A buffet cupboard needs a floor that carries dishes and ties the case to its feet. Measure from the middle of the case's rear plane, at the floor's underside.

- Side rails: inner faces at 585 mm left and right, each with 8 mm holes, 15 mm deep, 103 and 295 mm forward and 11 mm up.
- Front moulding, 22 mm high: its rear face is 398 mm forward.
- Back panel: fills the rearmost 3 mm.
- Rear upright on the floor: 8 mm holes, 22 mm deep, at 18 mm each side of the middle and 16 mm forward.
- Feet: M8 studs at 570 mm each side, 40 and 372 mm forward. They reach 32 mm up and need 10 mm for washer and nut thread.
- Load: 150 N spread, plus 150 N at mid-length through the uprights.
- Sag under 0.5%; heated room, 30 to 65% humidity.
- 400 a year.

The board is 1,170 × 395 mm, so it must stay flat and keep its size through the seasons. Veneered plywood does both, and its raw edges are covered by the side frames, moulding and back.

The foot studs leave 32 − 10 = 22 mm for the board, and I use all of it. With plywood at 7 GPa, the spread load sags it 1.3 mm and the middle load 2.0 mm. Together that is 0.28% of the span, without counting help from the moulding.

Each end has two 8 mm dowel holes, 22 mm deep, at mid-thickness. A 35 mm dowel puts 14 mm in the rail and 21 mm here, with 1 mm to spare for glue. The two holes for the upright are 15 mm deep and leave 7 mm of wood below. The studs pass through 9 mm holes, which give 0.5 mm all round for boring error. The board is cut and bored from sheet.

The model, in CadQuery:

```python
"""Base floor."""

import cadquery as cq

WIDTH = 1220
BASE_D = 420
BOARD = 22  # thickness of the floor; also the front moulding's depth without its nose
BACK_T = 3
SIDE_T = 25
NOSE = 8
FOOT_BOLT = 40
HALF = WIDTH / 2
INNER = WIDTH - 2 * SIDE_T
BASE_SIDE = BASE_D - BOARD
SIDES = (-1, 1)
DOWEL_D = 8
DOWEL_L = 35
DOWEL_IN = 14
FACE_HOLE, END_HOLE = DOWEL_IN + 1, DOWEL_L - DOWEL_IN + 1
SIDE_DOWELS = (-96, 96)
MUNTIN_DOWELS = [(-18, -13), (18, -13)]
FOOT_HOLE = 9

FOOT_BOLTS = [(s * (HALF - FOOT_BOLT), y) for s in SIDES
              for y in (NOSE - BASE_D + FOOT_BOLT, -FOOT_BOLT)]

floor = (
    cq.Workplane("XY", origin=(0, -BASE_SIDE, 0))
    .box(INNER, BASE_SIDE - BACK_T, BOARD, centered=(True, False, False))
    .faces(">Z").workplane(origin=(0, -BACK_T, BOARD))
    .pushPoints(MUNTIN_DOWELS).hole(DOWEL_D, FACE_HOLE)
    .faces(">Z").workplane(origin=(0, 0, BOARD))
    .pushPoints(FOOT_BOLTS).hole(FOOT_HOLE)
)

for s in SIDES:
    end_holes = (
        cq.Workplane("YZ", origin=(s * INNER / 2, -BASE_SIDE / 2, BOARD / 2))
        .pushPoints([(y, 0) for y in SIDE_DOWELS])
        .circle(DOWEL_D / 2)
        .extrude(-s * END_HOLE)
    )
    floor = floor.cut(end_holes)

result = floor
```
